This cover closes the back of a prosthetic hand down to a parting plane 10 mm to the palm side of the wrist neck's axis, and must come off for service with every lead still connected. Measured from that axis and the wrist plate's rear face, it screws with M2 to two lugs 13 mm toward the back, one 76 mm forward and 26 mm to the thumb's side, the other 73 mm forward and 44 mm to the little finger's side, and to the plate's rear face 17 mm to the little finger's side and 1.5 mm to the palm side; the circuit board's screw heads stand 20 mm toward the back. Four finger bases 15 mm wide, the 16 mm neck, two leads of 3.2 and 3.8 mm lying 4.2 mm apart, a 1.6 mm cable sheath, the force gauges' leads from 2.5 mm grooves in the backs of the index and middle bases, and the thumb's root pass through it; it takes only handling and knocks, indoors, and 20 are needed a year.

At 20 a year a mould for this double-curved shape would not pay, so it is printed in resin, open side up, and sanded. The wall is 2 mm. The outer face lies 26 mm behind the neck's axis, which leaves 4 mm between the wall and the board's screw heads.

The ways for neck, leads and sheath are notches open to the parting plane, so the shell lifts straight off over them. The finger bases pass with 0.3 mm of clearance, and a 3.6 mm slot, open toward the fingers, lies over the back of each; the gauges' leads go in by two of them. The edge of the thumb's window is bevelled.

Bosses of 7 mm carry the screws. Over the lugs each boss is 8 mm long under the screw's head, so an M2 × 12 screw still enters the lug by 4 mm. The heads lie in counterbores, below the surface that the wearer touches. Three shallow valleys shape the back between the knuckles and thin the wall there to about 1.2 mm.

The model, in build123d:

```python
"""Back shell. x runs to the elbow, y out of the palm and z to the thumb's side.
The neck's axis lies at y = 2.5, z = 54, and the wrist plate's rear face at x = 1."""

import math
from collections import namedtuple
from functools import cache
from itertools import accumulate
from build123d import *

X, Y, Z = Vector(1, 0, 0), Vector(0, 1, 0), Vector(0, 0, 1)
FINGERS = ("index", "middle", "ring", "little")
KNUCKLE_AT = {"index": (-104, 4, 78), "middle": (-114, 0, 57), "ring": (-112, 0, 34.5), "little": (-107, 0, 14)}
FAN = {"index": 8, "middle": 4, "ring": -4, "little": -6}
SWING_AT, SWING_SLANT, THUMB_ARM = (-38, 18, 91), 35, 30
SWING = 22  # from full opposition
PLATE_REAR = -18
PLATE_BACK = -17
PLATE_W = 15
PALM_OUTLINE = [((7, -8, 45), (-11, 45), (-1, 45)), ((6, -7, 25), (-12, 28), (-2, 26)), ((0, -4, 8), (-16, 20), (-7, 16)),
                ((-14, -4, 2), (-23, 15), (-17, 12)), ((-40, -6, 1), (-42, 10), (-42, 11)), ((-66, -9, 1), (-65, 7), (-65, 11)),
                ((-85, -11, 1), (-81, 5), (-78, 11)), ((-92, -12, 5), (-86, 7), (-82, 13)), ((-95, -11, 15), (-87, 16), (-84, 19)),
                ((-97, -10, 26), (-88, 26), (-86, 27)), ((-100, -9, 36), (-90, 36), (-88, 36)), ((-101, -9, 47), (-91, 47), (-90, 47)),
                ((-102, -9, 58), (-91, 57), (-90, 56)), ((-99, -9, 66), (-88, 63), (-88, 62)), ((-94, -9, 72), (-85, 68), (-85, 67)),
                ((-91, -6, 81), (-83, 73), (-83, 71)), ((-88, 3, 89), (-80, 77), (-80, 74)), ((-77, 9, 90), (-73, 78), (-73, 75)),
                ((-60, 10, 90), (-57, 79), (-58, 79)), ((-46, 10, 97), (-44, 82), (-45, 86)), ((-32, 10, 106), (-34, 84), (-32, 92)),
                ((-19, 8, 104), (-27, 84), (-22, 91)), ((-10, 3, 96), (-22, 81), (-14, 86)), ((0, -1, 93), (-15, 80), (-7, 83)),
                ((6, -6, 84), (-11, 76), (-2, 78)), ((7, -8, 65), (-10, 63), (-1, 64))]
PALM_PANELS = (0, 4, 9, 14, 22, len(PALM_OUTLINE))
BACK_Y, PALM_Y = -23.5, 25.5
THENAR_AXIS = (16, -4)  # its y, and how far it lies under the swing axis
THENAR_ROWS = [(-52, 5), (-38, 12.2), (-12, 14.5), (6, 16), (15, 14), (20, 9), (21, 4)]  # along the swing axis, radius
SHELL_WALL, PARTING_Y, WEB_TOP, HUMP_FACE, SCOOP_R = 2, 12.5, 88, 8.3, 10
THUMB_WINDOW = (-8, 14.5, 5, -6.5)  # along the swing axis from and to, its edge in y, its floor below the axis
SILL_BEVEL = (3, 1.2)  # of that edge: width, depth
VALLEY_Z, VALLEY_X, VALLEY_R, VALLEY_SLOPE = (25, 45, 64), (-104, -52), 36, 1.2  # between the knuckles
LEAD_SLOT_W = 3.6
LEAD_SLOT_END = {"index": -16, "middle": -19, "ring": -21, "little": -21}
SHELL_SCREW_AT, SHELL_SCREW_SEAT, SHELL_BOSS_D = ((-75, 80), (-72, 10)), -18.5, 7
SHEATH_EXIT, SHEATH_EXIT_WAY, SHEATH_SLOT_W = (-19.5, 7, 102.5), (0.1, 0.6, 0.8), 2.8
SHELL_GAP = 0.3
WRIST_Y = 2.5
WRIST_Z = 54
NECK_D = 16
STUD_D = 12.7
STUD_PITCH = 1.27
NECK_END = 16.5
SWING_NOSE_D = 6
SWING_NOSE_PITCH = 0.5
LEAD_D = 4
LEAD_PITCH = 0.7
LUG_Y = (-10.5, -4.8)
WRIST_PLATE_X = (-3, 1)
REAR_SCREW_AT = (4, 37)
LEAD_Z, LEADS_APART, CABLE_D, BRAID_D = 47, 4.2, 3.2, 3.8
CLAMP_Y = -11.8
PITCH = {1.6: 0.35, 2: 0.4, 2.5: 0.45, 3: 0.5, LEAD_D: LEAD_PITCH, SWING_NOSE_D: SWING_NOSE_PITCH, STUD_D: STUD_PITCH}
TAP_DRILL = {1.6: 1.25, 2: 1.6, 2.5: 2.05, 3: 2.5, LEAD_D: 3.3, SWING_NOSE_D: 5.5, STUD_D: 11.5}
CLEAR = {1.6: 1.8, 2: 2.4, 2.5: 2.9, 3: 3.4}
CAP_HEAD = {1.6: (3, 1.5), 2: (3.8, 1.5), 2.5: (4.5, 2), 3: (5.5, 2.5)}
SWING_FRAME = Pos(SWING_AT) * Rot(0, -SWING_SLANT, 0)
BASE = {f: Pos(KNUCKLE_AT[f]) * Rot(0, 180 + FAN[f], 0) for f in FINGERS}
BASE["thumb"] = SWING_FRAME * Rot(SWING, 0, 0) * Rot(0, 0, 90) * Pos(THUMB_ARM, 0, 0)


def point(frame, *xyz):
    return (frame * Pos(*xyz)).position


def polar(r, degrees, z=0):
    return Vector(r * math.cos(math.radians(degrees)), r * math.sin(math.radians(degrees)), z)


def across(y):
    """The sketch plane at that y, with x and z as its coordinates."""
    return Plane.XZ.offset(-y)


Bore = namedtuple("Bore", "kind at along d depth through", defaults=[False])
POINT = 0.3
PILOT_UNDER = 0.2
PILOT_PAST = 0.6
TAP_PAST = 2


def hole_steps(hole):
    """Diameter and depth of each step of a hole, from its mouth."""
    if hole.kind == "tapped" and not hole.through:
        return [(hole.d, hole.depth), (TAP_DRILL[hole.d], hole.depth + TAP_PAST * PITCH[hole.d])]
    if hole.kind == "reamed" and not hole.through:
        return [(hole.d, hole.depth), (round(hole.d - PILOT_UNDER, 1), hole.depth + PILOT_PAST)]
    return [(hole.d, hole.depth)]


def drill(holes):
    for hole in holes:
        mouth = Plane(hole.at, z_dir=hole.along)
        if hole.kind == "sunk":
            add(Solid.make_cone(hole.d / 2, 0, hole.d / 2, mouth), mode=Mode.SUBTRACT)
            continue
        for d, depth in hole_steps(hole):
            add(Solid.make_cylinder(d / 2, depth, mouth), mode=Mode.SUBTRACT)
        if hole.kind != "bored" and not hole.through:
            add(Solid.make_cone(d / 2, 0, POINT * d, mouth.offset(depth)), mode=Mode.SUBTRACT)


def block(xs, ys, zs, mode=Mode.ADD):
    """A box between two values on each axis."""
    corner, size = zip(*((min(pair), abs(pair[1] - pair[0])) for pair in (xs, ys, zs)))
    add(Solid.make_box(*size, Plane(corner)), mode=mode)


def barrel(d, start, end, plane=Plane.XY, mode=Mode.ADD):
    """A cylinder between two heights over a plane."""
    add(Solid.make_cylinder(d / 2, abs(end - start), plane.offset(min(start, end))), mode=mode)


def section_x(x):
    """The sketch plane at that x, with y and z as its coordinates."""
    return Plane.YZ.offset(x)


def both(width):
    return -width / 2, width / 2


def outline(corners, plane=Plane.XY):
    """A sketch through corners (x, y) or (x, y, radius)."""
    flat = [corner[:2] for corner in corners]
    clockwise = sum(a[0] * b[1] - a[1] * b[0] for a, b in zip(flat, flat[1:] + flat[:1])) < 0
    with BuildSketch(plane) as sketch:
        Polygon(*(flat[::-1] if clockwise else flat), align=None)
        for x, y, radius in (corner for corner in corners if len(corner) == 3):
            fillet(sketch.vertices().sort_by_distance((x, y, 0))[0], radius)
    return sketch.sketch


def palm_contour(side, angle):
    """Points of a contour line so many degrees round the edge toward the back (side 0) or the palm (side 1)."""
    inward, rise, points = 1 - math.cos(math.radians(angle)), math.sin(math.radians(angle)), []
    for (x, y, z), *flats in PALM_OUTLINE:
        start, face = ((y, BACK_Y), (PARTING_Y + 1, PALM_Y))[side]
        points.append(Vector(x + (flats[side][0] - x) * inward, start + (face - start) * rise, z + (flats[side][1] - z) * inward))
    return points


def palm_section(side, angle, wall):
    """That contour as a smooth wire, a wall's thickness under the surface."""
    waist, ring = palm_contour(1, 0), palm_contour(side, angle)
    run = [0, *accumulate((b - a).length for a, b in zip(waist, waist[1:] + waist[:1]))]

    def slopes(points):
        chords = [(b - a) / (t - s) for a, b, s, t in zip(points, points[1:] + points[:1], run, run[1:])]
        return [(chords[i - 1] + chord) / 2 for i, chord in enumerate(chords)]

    rising = [(b - a) * (1 if side else -1) for a, b in zip(palm_contour(side, angle - 1), palm_contour(side, angle + 1))]
    inward = [(-Y if side else Y) if angle == 90 else up.cross(slope).normalized() for up, slope in zip(rising, slopes(ring))]
    points = [p + n * wall for p, n in zip(ring, inward)]
    closed, ways = points + points[:1], slopes(points) * 2
    return Wire([Edge.make_spline(closed[a:b + 1], [ways[a], ways[b]], parameters=run[a:b + 1], scale=False) for a, b in zip(PALM_PANELS, PALM_PANELS[1:])])


@cache
def palm_form(wall=0):
    """The palm's outer body, or the room that lies a wall's thickness inside it."""
    back, palm = ([palm_section(side, angle, wall) for angle in range(0, 91, 18)] for side in (0, 1))
    skin = [face for sections in (back, [back[0], palm[0]], palm) for face in Shell.make_loft(sections).faces()]
    crest = point(SWING_FRAME, 40, 0, HUMP_FACE - wall)
    foot = crest.X - (crest.Z - WEB_TOP + wall) / math.tan(math.radians(SWING_SLANT))
    scoop = outline([(-120, WEB_TOP - wall), (foot, WEB_TOP - wall, SCOOP_R + wall), (crest.X, crest.Z), (-120, crest.Z)], across(0))
    thenar = Plane(SWING_FRAME * Pos(0, THENAR_AXIS[0] - SWING_AT[1], THENAR_AXIS[1]) * Rot(-120, 0, 0))
    ball = [(min(a, THENAR_ROWS[-1][0] - wall - r / 5), r - wall) for a, r in THENAR_ROWS]
    with BuildPart() as form:
        add(Solid(Shell([*skin, Face(back[-1]), Face(palm[-1])])))
        with BuildSketch(thenar):  # the ball of the thumb
            with BuildLine():
                Spline(ball)
                Polyline(ball[-1], (ball[-1][0], 0), (ball[0][0], 0), ball[0])
            make_face()
        revolve(axis=Axis(thenar.origin, thenar.x_dir))
        extrude(scoop, 50, both=True, mode=Mode.SUBTRACT)  # the web between index and thumb
    return form.part


@cache
def palm_wall():
    """Both shells in one, with the thumb's window and the hole for the neck."""
    start, end, edge, floor = THUMB_WINDOW
    with BuildPart() as part:
        add(palm_form())
        add(palm_form(SHELL_WALL), mode=Mode.SUBTRACT)
        with BuildSketch(Plane(SWING_FRAME * Pos((start + end) / 2, edge - SWING_AT[1], floor))):
            RectangleRounded(end - start, 40, 1.5, align=(Align.CENTER, Align.MIN))
        extrude(amount=30, mode=Mode.SUBTRACT)
        barrel(NECK_D + 2 * SHELL_GAP, 0, NECK_END, Plane((0, WRIST_Y, WRIST_Z), Y, X), Mode.SUBTRACT)
    return part.part


def shell_bosses(bosses):
    """Bosses (foot, way to the wall, diameter) that end inside the wall."""
    with BuildPart() as part:
        for foot, along, d in bosses:
            barrel(d, 0, 25, Plane(foot, z_dir=along))
        add(palm_form(SHELL_WALL / 2), mode=Mode.INTERSECT)
    return part.part


def screw_well(seat, out):
    """Counterbore and clearance hole for an M2 cap screw in a shell."""
    return [Bore("bored", seat, out, CAP_HEAD[2][0] + 0.5, 20), Bore("bored", seat, -out, CLEAR[2], 9)]


LEADS_W = LEADS_APART + BRAID_D

with BuildPart() as part:
    add(palm_wall())
    block((-120, 20), (PARTING_Y, 50), (-10, 120), Mode.SUBTRACT)
    block((0, NECK_END), (WRIST_Y, 50), [WRIST_Z + z for z in both(NECK_D + 2 * SHELL_GAP + 0.2)], Mode.SUBTRACT)
    for finger in FINGERS:
        with BuildSketch(Plane(BASE[finger] * Pos(PLATE_REAR - SHELL_GAP, PLATE_BACK - SHELL_GAP))):
            Rectangle(20, 40, align=Align.MIN)
        extrude(amount=PLATE_W / 2 + SHELL_GAP, both=True, mode=Mode.SUBTRACT)
        with BuildSketch(Plane(BASE[finger] * Pos(0, PLATE_BACK + 1) * Rot(90, 0, 0))):
            SlotOverall(-2 * LEAD_SLOT_END[finger], LEAD_SLOT_W)
        extrude(amount=15, mode=Mode.SUBTRACT)
    start, end, edge, _ = THUMB_WINDOW
    width, depth = SILL_BEVEL
    sill = Plane(SWING_FRAME * Pos(start, edge - SWING_AT[1], HUMP_FACE) * Location(Plane.YZ))
    extrude(outline([(width, -2 * depth), (width, depth), (-2 * width, depth)], sill), end - start, mode=Mode.SUBTRACT)
    for z in VALLEY_Z:
        axis = Plane((VALLEY_X[1], BACK_Y - VALLEY_R, z), Z, polar(1, 180 - VALLEY_SLOPE))
        barrel(2 * VALLEY_R, -5, VALLEY_X[1] - VALLEY_X[0], axis, Mode.SUBTRACT)
    add(shell_bosses([*(((x, LUG_Y[0], z), -Y, SHELL_BOSS_D) for x, z in SHELL_SCREW_AT), ((WRIST_PLATE_X[1], *REAR_SCREW_AT), X, SHELL_BOSS_D)]))
    for x, z in SHELL_SCREW_AT:
        drill([*screw_well((x, SHELL_SCREW_SEAT, z), -Y), Bore("sunk", (x, BACK_Y - 0.5, z), Y, SHELL_BOSS_D + 1.6, 0)])
    drill(screw_well((WRIST_PLATE_X[1] + 2.5, *REAR_SCREW_AT), X))
    # The ways of the leads and of the thumb's sheath are open to the parting, so the shell comes off without them
    with BuildSketch(section_x(0)):
        with Locations((CLAMP_Y - BRAID_D - SHELL_GAP, LEAD_Z)):
            RectangleRounded(40, LEADS_W + 2 * SHELL_GAP, CABLE_D / 2, align=(Align.MIN, Align.CENTER))
    extrude(amount=NECK_END, mode=Mode.SUBTRACT)
    with BuildSketch(Plane(SHEATH_EXIT, Y.cross(Vector(SHEATH_EXIT_WAY)), SHEATH_EXIT_WAY)):
        with Locations((0, PARTING_Y / 2)):
            SlotCenterToCenter(PARTING_Y, SHEATH_SLOT_W, rotation=90)
    extrude(amount=6, both=True, mode=Mode.SUBTRACT)

result = part.part
```
